- Ties the front and rear posts of a laser cabinet together, at two heights on each side.
- Posts: steel box tube, 666 mm apart.
- Upper place: a removable side panel lies against the outer face. Its two M5 screws sit 322 mm either side of the middle, 23 mm below the rail's top.
- Lower place: a 6.35 mm chassis plate lies on top. Its two M5 screws sit 300 mm either side of the middle, 19.2 mm in from the rail's outer face. The side panel's lower edge drops between this rail and the flange of the cabinet's floor tray, with 1 mm of play.
- Chassis load: about 60 kg over two rails, 35 kg of it on the heavier side, with 3 g when the cabinet rolls over a sill.
- No loose nuts, since nobody can reach behind.
- 80 a year.

The upper place needs an upright face, and the lower place a level one as well, which is what an angle section gives. I saw 31.75 × 31.75 × 6.35 mm steel angle to 666.25 mm and weld it between the posts.

The 6.35 mm leg takes an M5 thread directly, 1.3 diameters deep, so no nuts are needed. Both pairs of threads go into every rail: the panel's through one leg, the chassis's through the other. One part then serves all four places, and the spare holes do no harm.

Strength follows from the section. The heavier side's rail carries 35 kg at 3 g, some 1,030 N. Spread over the span, that makes 1,030 × 0.666 / 8 = 86 N m. The angle's modulus is about 1,480 mm³, so it sees 58 MPa, well inside what S235 bears.

The part in build123d (millimetres):

```python
"""Side rail, along x from its middle. Its top outer edge lies on the x axis; y points down, and z into the cabinet."""

import math
from collections import namedtuple
from build123d import *

CUT = Mode.SUBTRACT
X, Y, Z = Vector(1, 0, 0), Vector(0, 1, 0), Vector(0, 0, 1)


def polar(r, angle):
    return r * math.cos(math.radians(angle)), r * math.sin(math.radians(angle))


def corners(a, b):
    return [(a, b), (-a, b), (-a, -b), (a, -b)]


def facing(way, x=0, y=0, z=0):
    """A frame at a point, with its z along way; its x is the piece's y if it looks along x, else the piece's x."""
    return Plane((x, y, z), x_dir=Y if abs(Vector(way).X) > 0.9 else X, z_dir=way).location


HERE = Location()
SIDE = facing(X)        # sketches in (y, z), extruded along x


def outline(points, smooth=()):
    """A face in XY. A point (x, y, r) is a rounded corner; smooth lists (first, last) runs of points that lie on a spline."""
    spots = [Vector(p[0], p[1]) for p in points]
    edges, k, runs = [], 0, dict(smooth)
    while k < len(spots):
        last = runs.get(k, k + 1)
        edges.append(Edge.make_spline(spots[k:last + 1]) if k in runs else Edge.make_line(spots[k], spots[last % len(spots)]))
        k = last
    face = Face(Wire(edges))
    for p in points:
        if len(p) > 2:
            face = face.fillet_2d(p[2], [min(face.vertices(), key=lambda v: math.dist((v.X, v.Y), p[:2]))])
    return face


def hull(*circles):
    """The taut outline round circles (x, y, r) that are listed anticlockwise."""
    ways = []
    for (ax, ay, ar), (bx, by, br) in zip(circles, circles[1:] + circles[:1]):
        ways.append(math.degrees(math.atan2(by - ay, bx - ax) - math.acos((ar - br) / math.dist((ax, ay), (bx, by)))))
    rim = lambda c, angle: Vector(c[0], c[1]) + Vector(*polar(c[2], angle))
    edges = []
    for k, c in enumerate(circles):
        turn = (ways[k] - ways[k - 1]) % 360
        edges += [Edge.make_three_point_arc(*(rim(c, ways[k - 1] + turn * f) for f in (0, 0.5, 1))),
                  Edge.make_line(rim(c, ways[k]), rim(circles[(k + 1) % len(circles)], ways[k]))]
    return Face(Wire(edges))


def prism(section, z0, z1, at=HERE):
    face = section if isinstance(section, Face) else outline(section)
    return Solid.extrude(face.moved(Pos(0, 0, z0)), Z * (z1 - z0)).moved(at)


def drum(d, z0, z1, at=HERE):
    return Solid.make_cylinder(d / 2, abs(z1 - z0)).moved(at * Pos(0, 0, min(z0, z1)))


def spun(profile, at=HERE, angle=360):
    """Revolves points (radius, z) about z."""
    face = profile if isinstance(profile, Face) else outline(profile)
    return Solid.revolve(face.moved(Rot(90, 0, 0)), angle, Axis.Z).moved(at)


def block(x0, x1, y0, y1, z0, z1, r=0, at=HERE):
    """A box whose upright edges have the radius r."""
    return prism([(x, y, r) if r else (x, y) for x, y in ((x0, y0), (x1, y0), (x1, y1), (x0, y1))], z0, z1, at)


Seat = namedtuple("Seat", "at d high cored fit", defaults=(0, 0))   # a round face or bore, cut from high down to the origin; cored: the hole that is there already; fit: the height of a fit's mouth
Spigot = namedtuple("Spigot", "at d high outer")                        # the same between a spigot of d, which stays, and outer
Flat = namedtuple("Flat", "at length width high cutter", defaults=(0,))   # a face that is milled right across, along x; cutter: a slim end mill that stays inside it
Spot = namedtuple("Spot", "at d high")                                  # a spot face, from a flat drill
Backface = namedtuple("Backface", "at d high edge")                     # a ring that looks away from the tool, between d and the bore or rim (edge) that a disc cutter comes past
Keyway = namedtuple("Keyway", "at length width high")                   # a slot with round ends, along x
Hole = namedtuple("Hole", "at d deep kind head sunk fine", defaults=("drill", 0, 0, False))   # from the origin down: drill, ream or tap, each also "through"; head, sunk: a counterbore; fine: a port's thread
PITCH = {3: 0.5, 4: 0.7, 5: 0.8, 6: 1, 8: 1.25, 10: 1.5, 12: 1.75, 20: 2.5}
PORT_PITCH = {10: 1, 12: 1.5, 16: 1.5}      # DIN 3852 ports, for screw plugs and hose fittings
POINT = 0.3             # height of a 118 degree drill point, in diameters
LEAD_IN = 0.6           # chamfer at the mouth of a seat and the end of a spigot


def tapped(at, spots, m, deep, through=False):
    return [Hole(at * Pos(*s), m, deep, "tap through" if through else "tap") for s in spots]


def pitch_of(hole):
    return (PORT_PITCH if hole.fine else PITCH)[hole.d]


def drill_depth(hole):
    """How far the drill's full diameter goes."""
    return hole.deep + (1 if "through" in hole.kind else 2.5 * pitch_of(hole) if hole.kind == "tap" else 0.6 if hole.kind == "ream" else 0.1 if hole.kind == "ream to the floor" else 0)


def drill_size(hole):
    return round(hole.d - pitch_of(hole) + 1e-6, 1) if "tap" in hole.kind else round(hole.d - 0.2, 1) if "ream" in hole.kind and hole.d <= 13 else hole.d - 0.5 if "ream" in hole.kind else hole.d


def removed(cut):
    """What a machining feature takes away."""
    if isinstance(cut, Seat):
        r = cut.d / 2
        mouth = [(r, cut.fit - LEAD_IN), (r + LEAD_IN + cut.high - cut.fit, cut.high)] if cut.fit else [(r, cut.high)]
        return spun([(0, 0), (r, 0), *mouth, (0, cut.high)], cut.at)
    if isinstance(cut, Spigot):
        return spun([(cut.d / 2, 0), (cut.outer / 2, 0), (cut.outer / 2, cut.high), (cut.d / 2, cut.high)], cut.at)
    if isinstance(cut, Spot):
        return drum(cut.d, 0, cut.high, cut.at)
    if isinstance(cut, Backface):
        small, large = sorted((cut.d / 2, cut.edge / 2 - math.copysign(1, cut.d - cut.edge)))
        return spun([(small, -cut.high), (large, -cut.high), (large, 0), (small, 0)], cut.at)
    if isinstance(cut, Flat):
        return block(-cut.length / 2, cut.length / 2, -cut.width / 2, cut.width / 2, 0, cut.high, cut.cutter / 2, cut.at)
    if isinstance(cut, Keyway):
        reach = (cut.length - cut.width) / 2
        return prism(hull((reach, 0, cut.width / 2), (-reach, 0, cut.width / 2)), 0, cut.high, cut.at)
    r, top, core, floor = cut.d / 2, 0.5, drill_size(cut) / 2, drill_depth(cut)
    mouth = [(0, top), (cut.head / 2, top), (cut.head / 2, -cut.sunk), (r, -cut.sunk)] if cut.head else [(0, top), (r, top)]
    if "through" in cut.kind:
        return spun([*mouth, (r, -floor), (0, -floor)], cut.at)
    under = [(core, -cut.deep), (core, -floor)] if floor > cut.deep else []
    return spun([*mouth, (r, -cut.deep), *under, (0, -floor - 2 * POINT * core)], cut.at)


def machine(cuts):
    """Takes the features out of the part that is being built: faces and seats first, then holes."""
    for cut in cuts:
        if not isinstance(cut, Hole):
            add(removed(cut), mode=CUT)
    if holes := [removed(cut) for cut in cuts if isinstance(cut, Hole)]:
        add(holes, mode=CUT)


CABINET_X = 278
CABINET_Y = 389
CABINET_TOP = 530
SHEET = 1.9
LID_HIGH = 54
INSIDE_X = CABINET_X - SHEET
INSIDE_Y = CABINET_Y - SHEET
RAIL_TOP = CABINET_TOP - LID_HIGH
POST_Y = 53.975
RAIL = 31.75
RAIL_WALL = 6.35
SLOT_PLAY = 1           # of a panel's lower edge, between the tray's flange and the lower rail
SIDE_HALF = INSIDE_Y - POST_Y
PANEL_SCREWS, PANEL_SCREW_Z, CHASSIS_BOLTS = (-322, 322), 453, corners(254, 300)
SIDE_RAIL_CUTS = [*tapped(facing(-Z), [(x, PANEL_SCREW_Z - RAIL_TOP) for x in PANEL_SCREWS], 5, RAIL_WALL, True),
                  *tapped(facing(-Y), [(x, INSIDE_X - SHEET - SLOT_PLAY - CHASSIS_BOLTS[0][0]) for x in (-CHASSIS_BOLTS[0][1], CHASSIS_BOLTS[0][1])], 5, RAIL_WALL, True)]
half = SIDE_HALF
cuts = SIDE_RAIL_CUTS

with BuildPart() as rail:
    add(prism([(0, 0), (RAIL, 0), (RAIL, RAIL_WALL), (RAIL_WALL, RAIL_WALL), (RAIL_WALL, RAIL), (0, RAIL)], -half, half, SIDE))
    machine(cuts)

result = rail.part
```
